Inside an idler gear two cylindrical roller bearings, 25 × 52 × 15, stand side by side on a fixed 25 mm pin. This part keeps their inner rings apart. The gear's own ledge holds the outer rings 17.6 mm apart and has a 46 mm bore; the gear must float endways by 0.3 to 0.5 mm between the flanges of the inner rings. An M10 bolt in the pin's end clamps rings and part together with up to 27 kN. All of it stands in gear oil. Each machine has two such gears, which makes 600 parts a year.

The length decides how the gear runs. At 18 mm the inner rings stand 0.4 mm farther apart than the outer ones, which is the middle of the float asked for. A sleeve shorter than 17.6 would leave no play, and the flanges would rub under the bolt's full force.

The outside is 30 mm, so the ends bear on the inner rings only, and 8 mm remains to the gear's bore for oil. With a 25.1 mm bore, which slips over the pin, 125 mm² is left at each end inside the chamfers. The bolt then presses the ends with 27,000 / 125 = 216 MPa, which C45 carries. It is turned from bar with both faces square, since a skewed face would tilt the rings. Small chamfers keep burrs off the bearing faces.

The model, in CadQuery:

```python
"""Idler sleeve."""

import cadquery as cq

ARM_FACE = 48
NJ205 = (25, 52, 15)

IDLER_GAP = ARM_FACE - 2 * NJ205[2]

# both ends get a lead-in, outside and in the bore
result = (
    cq.Workplane("XY")
    .circle(30 / 2)
    .circle(25.1 / 2)
    .extrude(IDLER_GAP)
    .faces("<Z or >Z")
    .edges()
    .chamfer(0.5)
)
```
